Under the turning column of a robot, a loose iron stop of about 2.7 kg slides in a curved track that is open at the bottom, and this part keeps it from falling out. Datum is the column's upright axis, with y forward. The stop fills radii from 214 to 260 mm and travels so that it covers 36° either side of forward. Two cast lugs, their lower faces level with the stop's underside, have M10 threads at x = ±190, y = 132. The fixed base comes out to a radius of 199 mm and a drum guard stands at 279 mm. On each lug's face toward the stop stands a polyurethane buffer, 63 mm in diameter and 50 mm long, with its underside 1.5 mm above the lug's lower face. End-stop blows go through the buffers into the lugs, not through this part, and the buffers are renewed after a crash. Scale dust gets in; 300 are needed each year.

Short of a crash only weight rests here, so I use a flat curved band of 5 mm S235, laser-cut and zinc-plated, since the stop would rub paint off.

The band is about 50 mm wide and follows the track, so the stop lies on it over its whole travel. Its edges stay between radii of about 209 and 262 mm, which leaves 10 mm to the base's rib and 17 mm to the guard.

Two 11 mm holes, 379 mm apart, take the M10 screws. Treated as a beam over that span, 27 N gives 27 x 380 / 4 = 2,565 N mm, or 12 MPa on a 50 x 5 mm section. It will sag by a few tenths of a millimetre, which the loose stop tolerates.

A crash loads it harder. A buffer squeezed from 50 to 40 mm long swells from 63 to about 70 mm in diameter. That is 3.7 mm at its underside against a gap of 1.5 mm, so it presses on the band and may bend it. Whenever the buffers are renewed after a crash, the band must be checked on a flat plate, and replaced if it is bent.

The model, in CadQuery:

```python
"""Stop cover."""

import math
import cadquery as cq


def polar(r, angle):
    return r * math.cos(math.radians(angle)), r * math.sin(math.radians(angle))


CLEAR = {3: 3.4, 4: 4.5, 5: 5.5, 6: 6.6, 8: 9, 10: 11, 12: 13.5, 16: 17.5, 20: 22}

A1_BUFFER_LENGTH = 50
SLIDER_HALF = 16
SLIDER_TRAVEL = 20
STOP_BOTTOM = 415
TRACK_ENDS = [(s, 90 + s * (SLIDER_HALF + SLIDER_TRAVEL)) for s in (-1, 1)]


def past_track(end, out, beyond):
    """A place in the plan, from an end of the slider's travel: out from the axis, and on along the tangent."""
    return tuple(a + end[0] * b for a, b in zip(polar(out, end[1]), polar(beyond, end[1] + 90)))


STOP_COVER_T = 5
STOP_COVER_SCREWS = [past_track(end, 218, A1_BUFFER_LENGTH + 26) for end in TRACK_ENDS]
STOP_COVER = [(*polar(r, a), rounding) for r, a, rounding in (
    (262, 31, 8), (284, 67, 240), (284, 113, 240), (262, 149, 8),
    (214, 149, 8), (230, 113, 200), (230, 67, 200), (214, 31, 8))]


def shape(outline):
    """A flat face from a list of corners (x, y, rounding)."""
    corners = [(x, y) for x, y, _ in outline]
    flat = cq.Sketch().polygon([*corners, corners[0]])
    for x, y, rounding in outline:
        flat = flat.reset().vertices(cq.selectors.NearestToPointSelector((x, y, 0))).fillet(rounding)
    return flat.reset()


result = (
    cq.Workplane("XY", origin=(0, 0, STOP_BOTTOM - STOP_COVER_T))
    .placeSketch(shape(STOP_COVER))
    .extrude(STOP_COVER_T)
    .faces(">Z")
    .workplane(origin=(0, 0, STOP_BOTTOM))
    .pushPoints(STOP_COVER_SCREWS)
    .hole(CLEAR[10])
)
```
